An 8 mm air passage drilled into a swivel unit's aluminium housing has to be shut for good where the drill went in. The mouth, chamfered by 0.3 mm to lead an O-ring in, is counterbored 8.8 mm wide and 4 mm deep from the outer face, which must stay flat, and the passage behind it carries up to 8 bar. Coolant wets the outside; with two mouths in each unit, 2,000 plugs a year are needed.

The push on the plug is small, 0.8 MPa × π/4 × 8.8² = 49 N, but a bare press fit in aluminium may still weep air. So the two jobs are split: an O-ring seals, and a pressed land holds.

In 4 mm of length the nose comes first, 8.7 mm across, and slips into the seat. A groove for a 7 × 1 mm O-ring follows, with 0.8 mm of room for the 1 mm cord. The last 2 mm are 8.84 mm across and press in by 0.04 mm. The ring thus enters before the press fit starts and is not scraped by it.

The plug is as long as the counterbore is deep, so it is pressed in until it lies flush with the face. Free-cutting steel, turned and parted in one chucking and zinc-plated, suits so plain a part.

CAD program (FreeCAD, mm):

```python
"""Passage plug."""

import FreeCAD as App
import Part
from FreeCAD import Vector

EDGE = 0.3
STOPPER_D, STOPPER_L, STOPPER_SEAL, STOPPER_SEAL_AT = 8.8, 4, (7, 1), 1.4  # closes a riser's mouth
PRESS = 0.04
SLIP = 0.1


def half_section(points):
    """A closed (r, z) outline, to be revolved about z."""
    corners = [Vector(r, 0, z) for r, z in points]
    return Part.Face(Part.makePolygon(corners + corners[:1]))


def gland(seal, face_d):
    """Floor diameter and width of the groove for an O-ring that seals on face_d."""
    bore, cord = seal
    return round(2 * (bore + cord) - face_d, 2), {1: 1.3, 1.5: 2, 2: 2.65, 3.5: 4.6}[cord]


def groove(rim_d, floor_d, width, at):
    """The four (r, z) corners of a groove, z rising."""
    return [(rim_d / 2, at - width / 2), (floor_d / 2, at - width / 2), (floor_d / 2, at + width / 2), (rim_d / 2, at + width / 2)]


def stopper_outline():
    """From the nose, which slips into the seat ahead of the O-ring, to the land that is pressed in."""
    nose, land = (STOPPER_D - SLIP) / 2, (STOPPER_D + PRESS) / 2
    return [(nose - EDGE, 0), (nose, EDGE), (nose, STOPPER_SEAL_AT), (land, STOPPER_SEAL_AT + EDGE), (land, STOPPER_L)]


plug = half_section([(0, 0), *stopper_outline(), (0, STOPPER_L)]).revolve(Vector(0, 0, 0), Vector(0, 0, 1), 360)
ring = half_section(groove(STOPPER_D + 1, *gland(STOPPER_SEAL, STOPPER_D), STOPPER_SEAL_AT)).revolve(Vector(0, 0, 0), Vector(0, 0, 1), 360)

result = plug.cut(ring)
Part.show(result)
```
